- Carries an underwater thruster on four posts and bolts to the flat bracket of a vehicle.
- Datum: the centre of the face that meets the bracket; x across, y along.
- Bracket side: M4 screws come through the bracket at x = +/-36 with y = -49, 0 and 49, and at x = 0 with y = +/-68. Nothing may stand proud of the face.
- Posts: 6 mm across, at x = +/-34, y = +/-74. Their ends stand 5 mm below the datum face, square to it, each with an M4 thread.
- Each post brings 175 N along y and a moment of 4.4 N m.
- Room: 100 x 170 mm.
- Weight counts: the whole thruster may weigh 2.4 kg.
- Sea water. 500 a year.

The two hole patterns fix most of the outline: 86 x 160 mm. At 8 mm thick, the plate has room at each post for a socket 3 mm deep below and a counterbore 4 mm deep above, with a 1 mm floor between them. The socket shares the post's bending with the screwed face, and an M4 cap screw's head ends flush with the bracket.

Two windows of 57 x 56 mm take out about 110 g. They leave side rails of 14.5 mm for the six outer screws and a crossbar of 7 mm. Between the ends, the underside is milled back by 1.5 mm; the ends keep the full 8 mm where the posts stand. The eight bracket holes are M4 threads through the plate.

The weak spot is the counterbore, 1 mm from the plate's end.

It is milled from 12 mm 6061-T6 plate in two set-ups, and hard anodised.

CAD program (CadQuery, mm):

```python
"""Mounting plate.

The origin is the centre of the underside, where the posts enter; z points to the bracket,
whose face, the brief's datum, is at z = 8.
"""

import cadquery as cq

EDGE = 0.3  # edge break, and the sockets' lead-in
LEAD = 0.5  # how far a socket's cutter runs out past the face
FIT = 0.05  # play of a post in its socket
TUBE_L = 140
FLANGE_T = 8
POST_D = 6
SOCKET_D, SOCKET_L = POST_D + FIT, 3  # retaining compound fills the play
M4_D = 4
M4_CLOSE = 4.3
POST_X, POST_Y = 34, TUBE_L / 2 + FLANGE_T / 2
CAP_HEAD_H = 4
PLATE_W, PLATE_L, PLATE_T, PLATE_CORNER, PLATE_EDGE = 86, 160, 8, 1, 0.5
WINDOW_W, WINDOW_L, WINDOW_R, CROSSBAR = 57, 56, 10, 7
PAD_L, RELIEF_T, RELIEF_R = 22, 1.5, 1  # the ends stand proud underneath
COUNTERBORE_D, COUNTERBORE_L = 10, CAP_HEAD_H
MOUNT_X, MOUNT_Y, MOUNT_END_Y = 36, 49, 68  # vehicle face: eight M4 holes
POST_PLACES = [(sx * POST_X, sy * POST_Y) for sy in (-1, 1) for sx in (-1, 1)]
MOUNT_PLACES = [(sx * MOUNT_X, k * MOUNT_Y) for sx in (-1, 1) for k in (-1, 0, 1)] + [(0, -MOUNT_END_Y), (0, MOUNT_END_Y)]
WINDOW_Y = (CROSSBAR + WINDOW_L) / 2


def socket(depth):
    """The room for the end of a post above z = 0, with its lead-in."""
    r = SOCKET_D / 2
    return (
        cq.Workplane("XZ")
        .polyline([(0, -LEAD), (r + EDGE, -LEAD), (r + EDGE, 0), (r, EDGE), (r, depth), (0, depth)])
        .close()
        .revolve(360, (0, 0, 0), (0, 1, 0))
    )


windows = (
    cq.Workplane("XY")
    .pushPoints([(0, -WINDOW_Y), (0, WINDOW_Y)])
    .rect(WINDOW_W, WINDOW_L)
    .extrude(PLATE_T)
    .edges("|Z")
    .fillet(WINDOW_R)
)
relief = (
    cq.Workplane("XY")
    .box(2 * PLATE_W, PLATE_L - 2 * PAD_L, 2 * RELIEF_T)
    .edges("|X")
    .fillet(RELIEF_R)
)

plate = (
    cq.Workplane("XY")
    .box(PLATE_W, PLATE_L, PLATE_T, centered=(True, True, False))
    .edges("|Z")
    .fillet(PLATE_CORNER)
    .cut(windows)
    .faces(">Z")
    .edges()
    .chamfer(PLATE_EDGE)
    .cut(relief)
)

for x, y in POST_PLACES:
    plate = plate.cut(socket(SOCKET_L).translate((x, y, 0)))

plate = (
    plate.faces(">Z")
    .workplane(origin=(0, 0, PLATE_T))
    .pushPoints(POST_PLACES)
    .cboreHole(M4_CLOSE, COUNTERBORE_D, COUNTERBORE_L)
    .pushPoints(MOUNT_PLACES)
    .cskHole(M4_D, M4_D + 2 * EDGE, 90)
)

result = plate
```
